- Bottom plate of a robot's wrist box; it carries the gripper's roll bearings.
- Datum: its top face and the box's centre. The box measures 72 × 104 mm outside.
- Four posts with M5 threads in their ends, at ±26.6 mm fore and aft and ±42.65 mm across.
- Roll axis: 7 mm forward. The bearing housing has four M4 threads on a 44 mm circle, at 45°. Its lower bearing, 35 mm across, lies flush with the housing's end and needs a stop under its outer ring, which is free outside 30 mm.
- A 22 mm shaft passes through. Its 63 mm flange, of stainless steel, turns 5.5 mm below the datum.
- Sensor, 4 × 25 mm, range 1.5 mm: 29.2 mm behind the roll axis, reading the flange.
- Load: 13 N m of bending, 11.5 N m of roll torque, 120 N of pull.
- Rain gets in; 40 a year.

The turning flange leaves 5.5 mm for plate and screw heads, so the housing's screws must be countersunk from below. With 4.76 mm plate the flange runs 0.74 mm away. An M4 countersink takes about 2.2 mm and leaves 2.5 mm under the head. The 13 N m puts only some 210 N on each of these screws.

A 30 mm hole passes the shaft with 4 mm all round, and its edge forms a 2.5 mm ledge under the bearing's outer ring. The sensor is bonded into a 4.1 mm hole, flush with the underside, so the flange passes it at 0.74 mm. Its 1.5 mm range holds for mild steel; on stainless about 1 mm is left, which still reads the flange.

The plate covers the full box, so the sides stand on it. The posts' screw heads lie outside the flange's circle. Two 6 mm holes near the sides let water out. It is 6061, laser cut, with the holes finished in a drill jig, then tumbled.

The model, in build123d:

```python
"""Wrist floor. z = 0 is its underside; the datum, its top face, lies at z = T5. x points forward."""

from collections import namedtuple
from functools import cache
from math import cos, radians, sin
from build123d import *

T3 = 3.04
T5 = 4.76
BAR = 12.7  # square joining bars
CLEARANCE = {3: 3.4, 4: 4.5, 5: 5.5, 6: 6.6, 8: 9}
SUNK_HEAD = 2.24  # ISO 10642 head over thread diameter
X, Y, Z = Vector(1, 0, 0), Vector(0, 1, 0), Vector(0, 0, 1)
RIGHT, LEFT = SIDES = (-1, 1)
Holes = namedtuple("Holes", "kind size spots way depth", defaults=((0, 0, -1), None))


def at_height(z, points):
    return [(x, y, z) for x, y in points]


def grid(x, y):
    """The four corners of a pattern that is centred on the origin."""
    return [(i * x, j * y) for i in SIDES for j in SIDES]


def ring(diameter, count=4, start=45, centre=(0, 0)):
    turns = [radians(start + 360 * k / count) for k in range(count)]
    return [(centre[0] + diameter / 2 * cos(a), centre[1] + diameter / 2 * sin(a)) for a in turns]


WRIST_Y = 49
WRIST_HALF = 36
WRIST_POSTS = grid(WRIST_HALF - T3 - BAR / 2, WRIST_Y - BAR / 2)
ROLL_X = 7
ROLL_PCD = 44
HOME_CAM = (29.2, 6.35, 2.5)  # radius, width and depth of a step round half the flange: the home sensor reads which way the gripper is turned


def spot(origin, z_dir=Z, x_dir=None):
    """The place at origin whose z points along z_dir."""
    z_dir = Vector(z_dir)
    return Location(Plane(Vector(origin), x_dir or (X if abs(z_dir.X) < 0.9 else Y), z_dir))


def drill(patterns):
    """Cuts hole patterns into the part being built. A blind hole ends flat."""
    for holes in patterns:
        size = CLEARANCE[holes.size] if holes.kind in ("clear", "sunk") else holes.size
        with Locations(*[spot(mouth, -Vector(holes.way)) for mouth in holes.spots]):
            if holes.kind == "sunk":
                CounterSinkHole(size / 2, SUNK_HEAD * holes.size / 2, holes.depth, 90)
            else:
                Hole(size / 2, holes.depth)


def outline(points, radius=0, plane=Plane.XY):
    """A sketch through the corner points, with rounded corners."""
    with BuildSketch(plane) as sketch:
        with BuildLine():
            Polyline(*points, close=True)
        make_face()
        if radius:
            fillet(sketch.vertices(), radius)
    return sketch.sketch


def plate(sketch, thickness, holes=()):
    with BuildPart() as part:
        extrude(sketch, thickness, dir=Z)
        drill(holes)
    return part.part


def panel(x0, x1, y0, y1, radius=2):
    return outline([(x0, y0), (x1, y0), (x1, y1), (x0, y1)], radius)


HOME_SENSOR = (ROLL_X - HOME_CAM[0], 0)
SENSOR_D = 4
WRIST_FLOOR_HOLES = [Holes("plain", 30, [(ROLL_X, 0, T5)]), Holes("clear", 5, at_height(T5, WRIST_POSTS)),
                     Holes("sunk", 4, at_height(0, ring(ROLL_PCD, centre=(ROLL_X, 0))), (0, 0, 1)),
                     Holes("plain", SENSOR_D + 0.1, at_height(T5, [HOME_SENSOR])),
                     Holes("plain", 6, [(0, side * (WRIST_Y - 7), T5) for side in SIDES])]  # drains


@cache
def make_wrist_floor():
    return plate(panel(-WRIST_HALF, WRIST_HALF, -WRIST_Y - T3, WRIST_Y + T3), T5, WRIST_FLOOR_HOLES)


result = make_wrist_floor()
```
